- Fixed right-hand part of a video recorder's front; it surrounds four keys and a search knob.
- Datum: the knob's axis, on the flat panel behind (x right, z up, mm).
- The space runs from a flap's end at x -50 to the case side at x 46, and from z -40 to 50.
- Its face must be level with the flap's, 16 mm forward. The flap's top slopes down toward the front by 10°; this must match.
- Keys 15 mm across at x/z -24.5/31, 24.5/31, -38/15.5 and -38/-15.5, with 17.4 mm collars behind the face.
- The knob is 58 mm across and turns 0.5 mm in front of the face. Its sleeve is 16 mm across.
- The panel behind is 2.2 mm thick, with 3.3 mm holes at -38/-31, 33/-31, -40/38 and 32/17.
- Living-room use; 100,000 yearly.

The shape is a shallow box, open at the back, so it is injection moulded in ABS in one straight draw. The wall is 2.2 mm, but 1.6 mm on the left.

The left edge stands 0.8 mm from the flap so that the flap can swing without rubbing. The top follows the 10° slope, and the outer right corner has a 4 mm radius.

Key holes are 15.6 mm, 0.3 mm clear all round and smaller than the collars, so the keys can't fall out. But the collars of the two left keys reach x -46.7, which is where the inner side of a 2.2 mm left wall would lie near the face, and the 0.6 mm radius in that corner would overlap them by about 0.07 mm: these keys would bind. The left wall is therefore thinned from inside to 1.6 mm, which gives the collars about 0.5 mm. The knob's hole is 18 mm, which clears its sleeve by 1 mm and stays hidden under the knob.

Four bosses reach back to the panel behind, and screws enter from there, so none shows. Each boss is 6.2 mm across with a 2.4 mm hole. The hole narrows to 2.1 mm at the face, where the boss's wall is thus about 2.05 mm. That is over 90% of the face's 2.2 mm, and about 60% is the usual limit, so on a plain face sink marks would show in front: the largest ball that fits into the boss's root would be (1.02² + 2.2²) / 2.2 = 2.7 mm across. A groove 0.7 mm deep and 1.5 mm wide therefore runs round each boss in the back of the face, and the boss's hole goes as deep. This leaves 1.5 mm of face there, and the ball is (1.03² + 1.5²) / 1.5 = 2.2 mm, so the root is no thicker than the face. A 2.9 x 9.5 mm screw gets 7.3 mm of thread.

CAD program (FreeCAD, mm):

```python
"""Control panel.

The origin is at the recorder's middle, at table level, in the plane of the face; x right, y back, z up.
The knob's axis is at x 169, z 57, and the panel behind is at y 16.
"""

from math import radians, tan
import FreeCAD as App
import Part
from FreeCAD import Vector

half_width = 215
height = 107
front_z = 17
flap_seam = 16
wall = 2.2
left_wall = 1.6  # clears the left keys' collars
draft = 0.6
pilot = 2.4
groove, groove_w = 0.7, 1.5  # round each boss, against sink marks
flap_end, top_slope, corner = 119, 10, 4
dial_at = (169, 57)
button_d = 15
buttons = [(dial_at[0] + x, dial_at[1] + z) for x, z in ((-24.5, 31), (24.5, 31), (-38, 15.5), (-38, -15.5))]
panel_screws = [(131, 26), (202, 26), (129, 95), (201, 74)]
lean = tan(radians(draft))


def prism(points, way):
    """Closed polygon extruded along a vector."""
    return Part.Face(Part.makePolygon(points + points[:1])).extrude(way)


def upright_edges(shape, x, y):
    """Edges along z at x, y."""
    return [
        e for e in shape.Edges
        if all(abs(v.X - x) < 1e-4 and abs(v.Y - y) < 1e-4 for v in e.Vertexes)
    ]


def fascia_side(inset):
    """Control panel seen from the side: the top falls toward the front."""
    top, bottom, reach = height - inset, front_z + inset, flap_seam + 20
    return prism([
        Vector(0, flap_seam, bottom),
        Vector(0, flap_seam, top),
        Vector(0, -20, top - reach * tan(radians(top_slope))),
        Vector(0, -20, bottom + reach * lean),
    ], Vector(half_width, 0, 0))


def control_body(inset=0):
    left, right = flap_end + 0.8 + min(inset, left_wall), half_width - inset
    z = front_z + inset
    body = prism([
        Vector(left, flap_seam, z),
        Vector(left + 0.3, inset, z),
        Vector(right - 0.3, inset, z),
        Vector(right, flap_seam, z),
    ], Vector(0, 0, height - z))
    body = body.makeFillet(0.6, upright_edges(body, left + 0.3, inset))
    body = body.makeFillet(corner - inset, upright_edges(body, right - 0.3, inset))
    return body.common(fascia_side(inset))


def posts_at(places, d, start, end):
    """Round tapered posts along y, d across at their start."""
    length = abs(end - start)
    way = Vector(0, 1 if end > start else -1, 0)
    return [
        Part.makeCone(d / 2, d / 2 - length * lean, length, Vector(x, start, z), way)
        for x, z in places
    ]


def discs_at(places, r, start, end):
    """Round cutters along y."""
    return [Part.makeCylinder(r, end - start, Vector(x, start, z), Vector(0, 1, 0)) for x, z in places]


button_holes = discs_at(buttons, (button_d + 0.6) / 2, 0, wall)
dial_hole = discs_at([dial_at], 18 / 2, 0, wall)
# Round recesses in the back of the face; the bosses stand on their floors
boss_grooves = discs_at(panel_screws, 6.2 / 2 + groove_w, wall - groove, wall)

panel = control_body().cut(control_body(wall))
panel = panel.cut(button_holes + dial_hole + boss_grooves)
panel = panel.fuse(posts_at(panel_screws, 6.2, wall - groove, flap_seam))
panel = panel.cut(posts_at(panel_screws, pilot, flap_seam, wall - groove))

result = panel.removeSplitter()
Part.show(result)
```
